This is the body of a hand tool that flares copper tube; it slides along two die bars, clamps them and carries the feed. Heights are from the bars' top face, other sizes from the vertical feed axis. The closed bars are 32 mm wide, 16 mm high and centred, with tube up to 19.05 mm hanging below. With their hinge 7.5 mm along from the axis, the front bar must swing out 12° and stop. Ticks and stop pins on the bars need flat faces 15.5 mm either side of the axis.

A rotating head, 24.9 mm across and 24.5 mm long, needs guiding and must stop with its top at 42.5 mm. Above it runs an M24 x 1 screw, whose 3 mm washer rests at 57 mm. A 7/16-20 UNF clamp screw enters from the front, 8 mm below the bars' top, and pushes with 11.5 kN. Feed thrust is 1,400 N. Fitters must see the tube's end on dusty, damp sites. We make 4,000 a year.

The shape wraps round the bars and has to stay in one piece between clamp and feed, so I cast it in ductile iron, on its side round one core, then machine the fitting faces and paint it.

The channel leaves 0.6 mm beside the bars and 0.3 mm above. Lips 5 mm thick hook under them, with a 21 mm slot for the tube. The front wall splays by 12° from 8.6 mm along, and the swinging bar stops on it.

A 25 mm bore guides the head. It steps down to the M24 thread at 42.5 mm, which makes the upper stop and leaves 14.5 mm of thread. The flared clamp boss gives 18.9 mm of thread.

Windows show the tube's end but stop 5 mm above the bars, so the wall over them ties the legs together. Their edges are the weak spot, and they decide the grade of iron. In EN-GJS-600-3, which yields at 370 MPa, I estimate local yielding from about 9.8 kN, 15% short of the clamp's 11.5 kN. So I cast the yoke in EN-GJS-800-2, with 480 MPa: 9.8 x 480 / 370 = 12.7 kN, 10% more than the clamp's push. This iron is harder to machine, and stretches by only 2% before it breaks, against 3%.

The model, in CadQuery:

```python
"""Yoke, of ductile iron EN-GJS-800-2."""

import cadquery as cq
from math import cos, exp, pi, radians, sin, tan

BAR_W = 16
BAR_H = 16
MID_Z = -BAR_H / 2
CHEEK_X, CHEEK_TOP = 15.5, 4  # the yoke's flat cheeks: one is lined up with the ticks, and the pins in the bars stop squarely on both
HINGE_X = -131
SPREAD = 12
STOP_X = -157.5
STOP_HEAD_D = 7
PARK = -CHEEK_X - STOP_X - STOP_HEAD_D / 2  # the bars slide so far, until the hinge stands in the yoke
YOKE_TOP, LIP, SEAM = 57, 5, 0.8
YOKE_FOOT = -BAR_H - LIP
SKIRT = [(YOKE_FOOT, 16.5, 21.5, 3.8, 23, 23, 6), (-16, 17.2, 24, 4.3, 28.5, 28, 6), (-9, 17.5, 25, 4.5, 33, 32, 6.5), (-3, 17.8, 25, 3.8, 34, 33.5, 6.5),
         (2, 19, 23.8, 2.8, 34, 34, 6.5), (7, 20.4, 22.2, 2.2, 33, 33.5, 6.5), (11.5, 20.6, 21.3, 2.1, 32, 32.7, 6.5), (16, 20.5, 20.7, 2, 30.5, 31.3, 6.5),
         (20.5, 20.3, 20.3, 2, 28.8, 29.5, 6.3), (25, 20, 20, 2, 27, 27.5, 6)]
NECK = [(27, 19, 19, 2, 26.2, 26.7, 6), (37, 18.3, 18.3, 2, 22, 22.5, 5), (47, 17.8, 17.8, 2, 19, 19.5, 4.5), (YOKE_TOP, 17.5, 17.5, 2, 17.2, 17.2, 3.5)]
PAD_W, PAD_H, PAD_Z, PAD_R = 25, 8, 25, 22
BOSS_D, BOSS_ROOT_D, BOSS_Y, BOSS_ROOT_Y, BOSS_BLEND = 15, 23, 35.5, 21.5, 32
WINDOW_W, WINDOW_H, WINDOW_TOP, WINDOW_R, DRAFT, CUT_REACH = 24, 19, 5, 5, 3, 22
CHANNEL_FRONT, CHANNEL_REAR, CHANNEL_ROOF = -16.6, BAR_W, 0.3
MOUTH_X = HINGE_X + PARK - (CHANNEL_FRONT + BAR_W / cos(radians(SPREAD))) / tan(radians(SPREAD))
TUBE_SLOT, GUIDE_D, GUIDE_TOP = 21, 25, 42.5
FEED_D = 24
CLAMP_D = 11.11


def yoke_section(z, a, b, fullness, front, rear, w):
    """An oval that swells into a rib at front and rear; its halves meet in the casting's raised seam."""
    half = []
    for k in range(25):
        s, c = sin(k * pi / 24), -cos(k * pi / 24)
        out = (abs(s) ** fullness + abs(c) ** fullness) ** (-1 / fullness)
        rib = ((front if c < 0 else rear) - b) * exp(-((a * s * out / w) ** 2.5)) + (SEAM if k in (0, 24) else 0)
        half.append((a * s * out, (b + rib) * c * out))
    return cq.Wire.assembleEdges(
        [cq.Edge.makeSpline([cq.Vector(side * x, y, z) for x, y in half], parameters=list(range(25))) for side in (1, -1)]
    )


def yoke_casting():
    """The yoke's cast skin."""
    pad = (  # name pad
        cq.Workplane("YZ", origin=(-PAD_R, 0, PAD_Z))
        .placeSketch(cq.Sketch().rect(PAD_W, PAD_H).vertices().fillet(2))
        .extrude(PAD_R / 2, taper=-10)
        .intersect(cq.Workplane("XY").circle(PAD_R - 0.1).extrude(YOKE_TOP))
    )
    skirt, joint, neck = [
        cq.Workplane(obj=cq.Solid.makeLoft([yoke_section(*row) for row in rows]))
        for rows in (SKIRT, (SKIRT[-1], NECK[0]), NECK)
    ]
    boss = (  # flared boss for the clamp screw
        cq.Workplane("XY", origin=(0, 0, MID_Z))
        .moveTo(BOSS_ROOT_D / 2, -BOSS_ROOT_Y)
        .lineTo(0, -BOSS_ROOT_Y)
        .lineTo(0, -BOSS_Y)
        .lineTo(BOSS_D / 2, -BOSS_Y)
        .radiusArc((BOSS_ROOT_D / 2, -BOSS_ROOT_Y), BOSS_BLEND)
        .close()
        .revolve(360, (0, 0, 0), (0, 1, 0))
    )
    window = (  # windows over the die
        cq.Workplane("YZ", origin=(0, 0, WINDOW_TOP - WINDOW_H / 2))
        .placeSketch(cq.Sketch().rect(WINDOW_W, WINDOW_H).vertices().fillet(WINDOW_R))
        .extrude(CUT_REACH, taper=-DRAFT)
    )
    return skirt.union(joint).union(neck).union(pad).union(boss).cut(window).cut(window.mirror("YZ"))


def channel_front():
    """The channel's front wall in plan: straight, then splayed."""
    return [(-CUT_REACH, CHANNEL_FRONT), (MOUTH_X, CHANNEL_FRONT), (CUT_REACH, CHANNEL_FRONT - (CUT_REACH - MOUTH_X) * tan(radians(SPREAD)))]


channel = (  # channel for the bars
    cq.Workplane("XY", origin=(0, 0, -BAR_H))
    .polyline([*channel_front(), (CUT_REACH, CHANNEL_REAR), (-CUT_REACH, CHANNEL_REAR)])
    .close()
    .extrude(BAR_H + CHANNEL_ROOF)
)
cheeks = (  # cheeks
    cq.Workplane("XY", origin=(0, 0, CHEEK_TOP))
    .pushPoints([(side * (CUT_REACH + CHEEK_X) / 2, 0) for side in (1, -1)])
    .rect(CUT_REACH - CHEEK_X, 2 * BOSS_Y)
    .extrude(-YOKE_TOP)
)
# the tube passes between the lips
tube_slot = cq.Workplane("XY", origin=(0, 0, YOKE_FOOT)).box(2 * CUT_REACH, TUBE_SLOT, BAR_H)
guide = cq.Workplane("XY", origin=(0, 0, YOKE_FOOT)).circle(GUIDE_D / 2).extrude(GUIDE_TOP - YOKE_FOOT)
feed = cq.Workplane("XY", origin=(0, 0, YOKE_FOOT)).circle(FEED_D / 2).extrude(YOKE_TOP - YOKE_FOOT + 1)
clamp = cq.Workplane("XZ", origin=(0, 0, MID_Z)).circle(CLAMP_D / 2).extrude(BOSS_Y)

yoke = yoke_casting().cut(channel).cut(cheeks).cut(tube_slot).cut(guide).cut(feed).cut(clamp)

result = yoke
```
